Under each of a mower's two decks a coil spring, 76 mm outside and 58 mm inside, stands round a hanging M12 threaded rod and pushes the deck up with 635 N when level and 1.7 kN at most. Design the seat that carries the spring's lower end and can be moved along the rod until the deck lies level, from below, inside a pocket 86 mm wide. An M12 nut locks it from underneath, mud and wet clippings surround it, and 50 are needed a year.

If the seat itself is the nut, levelling needs no further piece. So I turn a stepped disc from S355 bar and tap it M12 through its full 16 mm, ample thread for 1.7 kN.

The flange is 76 mm across, like the spring, and 6 mm thick, and leaves 5 mm on each side in the pocket. A boss 57 mm across and 10 mm high centres the coil with 0.5 mm of play on the radius, and a chamfer leads it in.

A spanner can't get round the flange in that pocket. Two 6 mm holes, 40 mm apart, take a pin spanner from below and stay clear of the lock nut. Zinc plating protects it from the wet and leaves the thread usable, where a thick paint would clog it.

CAD program (build123d, mm):

```python
"""Spring seat."""

import math
from build123d import *

def pair(u, v):
    return [(u, v), (-u, v)]


SPRING_D = 76
SPRING_WIRE = 9
SEAT_T = 6
SEAT_BOSS = 10


def contour(*points, mode=Mode.ADD):
    """A closed outline. A third number rounds that corner; a negative one chamfers it."""
    if sum(a[0] * b[1] - b[0] * a[1] for a, b in zip(points, points[1:] + points[:1])) < 0:
        points = points[::-1]
    ends = []
    for before, here, after in zip(points[-1:] + points[:-1], points, points[1:] + points[:1]):
        tip, size = Vector(*here[:2]), here[2] if len(here) > 2 else 0
        back, on = (Vector(*before[:2]) - tip).normalized(), (Vector(*after[:2]) - tip).normalized()
        half = math.acos(max(-1, min(1, back.dot(on)))) / 2
        reach = size / math.tan(half) if size > 0 else -size
        crown = tip + (back + on).normalized() * (size / math.sin(half) - size) if size > 0 else None
        ends.append((tip + back * reach, crown, tip + on * reach))
    with BuildLine() as line:
        for (start, crown, end), following in zip(ends, ends[1:] + ends[:1]):
            if crown is not None:
                ThreePointArc(start, crown, end)
            for a, b in [(end, following[0])] + [(start, end)] * (crown is None):
                if (a - b).length > 1e-6:
                    Line(a, b)
    make_face(line.edges(), mode=mode)


def holes(d, centres=((0, 0),), mode=Mode.SUBTRACT):
    with Locations(*centres):
        Circle(d / 2, mode=mode)


def discs(d, centres=((0, 0),)):
    holes(d, centres, Mode.ADD)


boss, top = SPRING_D / 2 - SPRING_WIRE - 0.5, SEAT_T + SEAT_BOSS
with BuildPart() as seat:
    with BuildSketch(Plane.XZ):
        contour((6, 0), (SPRING_D / 2, 0, -0.5), (SPRING_D / 2, SEAT_T, -0.5), (boss, SEAT_T), (boss, top, -1), (6, top))
    revolve(axis=Axis.Z)
    with BuildSketch():
        discs(6, pair(20, 0))
    extrude(amount=top, mode=Mode.SUBTRACT)

result = seat.part
```
